Below a robot's tool gearbox hangs a universal joint, and a piece is needed to connect the two. The gearbox output faces down: a 20 mm recess, four M5 threads and a 5 mm dowel hole on a 31.5 mm circle. Measured down from that face, the joint's yoke begins at 10 mm with a hub 27.5 mm across, and its 13 mm hexagon socket ends at 28.5, where the joint's cross needs the room. The yoke is slit, and an M4 screw that clamps it crosses 18.5 mm down, 7.5 mm off the axis. The joint passes 25 N m peak and a bending couple of 23 N m, reversing at every pick. The yoke must not be able to slip off. A hundred a year.

Reversing torque in a small hexagon calls for steel: 42CrMo4, turned from both ends, milled to its flats and nickel-plated.

The flange is 46 mm across and 10 thick, with a 3 mm high pilot for the gearbox's recess. The yoke's hub covers part of the M5 heads, so they are sunk 5.2 mm. A diamond pin with a 3 mm shank is pressed in on the bench. Its 5 mm head slips into the gearbox's hole, so no press force goes through the gearbox's bearings.

The hexagon is 12.97 mm across flats and 18 mm long. With the pressure rising over half of each flat, 25 N m makes about 50 MPa.

A notch in one flat, 4 mm wide and 5.2 mm from the axis, takes the clamp screw, so the yoke can't pull off while the screw is in. There the section is about 11.7 mm across, and torsion is 25,000/(0.188 x 11.7³) = 83 MPa. The couple adds at most 23,000/(0.12 x 11.7³) = 120 MPa of bending, which makes √(120² + 3 x 83²) = 187 MPa together. Quenched and tempered, 42CrMo4 stands about 400 MPa reversing, which leaves a factor of two for the notch's corners. They are drawn sharp, which can raise the stress about three times, to 560 MPa, so the stub may crack there. They must get a 1 mm radius: it still clears the screw, and keeps the rise below two and the stress below 374 MPa.

The model, in FreeCAD:

```python
"""Drive stub."""

import math
import FreeCAD as App
import Part
from FreeCAD import Vector

LEAD, SMALL_LEAD = 0.5, 0.3  # lead-in chamfers
PRESS = 0.02
SHELF_TOP = 65
TOOL_FACE, TOOL_RECESS, TOOL_CIRCLE = -19.5, 20, 31.5  # ISO 9409-1-31.5-4-M5
STUB_FLANGE_D, STUB_FLANGE_T, STUB_PILOT, STUB_SINK_D, STUB_SINK = 46, 10, 3, 9, 5.2
STUB_PIN = (5, 3)
CLAMP_SCREW = (-7.5, 27)
HEXAGON, STUB_AF, STUB_D, STUB_NOTCH = 13, 12.97, 14.8, (4, 1.3)  # the clamp screw lies in the stub's notch, so a yoke can't pull off
DRIVE_YOKE_END, DRIVE_STUB_TIP = SHELF_TOP + TOOL_FACE - STUB_FLANGE_T, 17.5
CLEAR = {2.5: 2.9, 3: 3.4, 4: 4.5, 5: 5.5, 6: 6.6, 8: 9, 12: 13.5}


def polar(radius, angle):
    return Vector(radius * math.cos(math.radians(angle)), radius * math.sin(math.radians(angle)), 0)


def ring_of(circle, count, first=0):
    return [polar(circle / 2, first + 360 * k / count) for k in range(count)]


def level(z):
    return Vector(0, 0, z)


def hexagon(across):
    corners = ring_of(across / math.cos(math.radians(30)), 6)
    return Part.Face(Part.makePolygon(corners + corners[:1]))


def hexagon_stub(shape, tip, root):
    """Cuts a stub's six flats, and the notch for the clamp screw."""
    waste = Part.makeCylinder(STUB_D / 2 + 1, root - tip, level(tip))
    waste = waste.cut(hexagon(STUB_AF).translated(level(tip)).extrude(level(root - tip)))
    notch = Part.makeBox(STUB_D, STUB_D / 2, STUB_NOTCH[0],
                         Vector(-STUB_D / 2, STUB_NOTCH[1] - HEXAGON / 2 - STUB_D / 2, CLAMP_SCREW[1] - STUB_NOTCH[0] / 2))
    return shape.cut(waste).cut(notch).removeSplitter()


TOOL_DOWEL, TOOL_SCREWS = Vector(TOOL_CIRCLE / 2, 0, 0), ring_of(TOOL_CIRCLE, 4, 45)


def drive_stub_blank():
    """Bolts to the tool gearbox; Z = 0 is the centre of the joint's cross, 45.5 below the gearbox's face, and Z points up."""
    face, stub, pilot = SHELF_TOP + TOOL_FACE, STUB_D / 2, TOOL_RECESS / 2 - 0.01
    shank_start = DRIVE_STUB_TIP + LEAD
    tip = Part.makeCone(HEXAGON / 2 - SMALL_LEAD, stub, LEAD, level(DRIVE_STUB_TIP))
    shank = Part.makeCylinder(stub, DRIVE_YOKE_END - shank_start, level(shank_start))
    flange = Part.makeCylinder(STUB_FLANGE_D / 2, STUB_FLANGE_T, level(DRIVE_YOKE_END))
    spigot = Part.makeCylinder(pilot, STUB_PILOT - LEAD, level(face))
    spigot_lead = Part.makeCone(pilot, pilot - LEAD, LEAD, level(face + STUB_PILOT - LEAD))
    return tip.multiFuse([shank, flange, spigot, spigot_lead]).removeSplitter()


stub = hexagon_stub(drive_stub_blank(), DRIVE_STUB_TIP, DRIVE_YOKE_END)

below = level(DRIVE_YOKE_END - 1)
for place in TOOL_SCREWS:
    stub = stub.cut(Part.makeCylinder(STUB_SINK_D / 2, STUB_SINK + 1, place + below))
    stub = stub.cut(Part.makeCylinder(CLEAR[5] / 2, STUB_FLANGE_T + 2, place + below))
stub = stub.cut(Part.makeCylinder((STUB_PIN[1] - PRESS) / 2, STUB_FLANGE_T + 2, TOOL_DOWEL + below))

result = stub.removeSplitter()
Part.show(result)
```
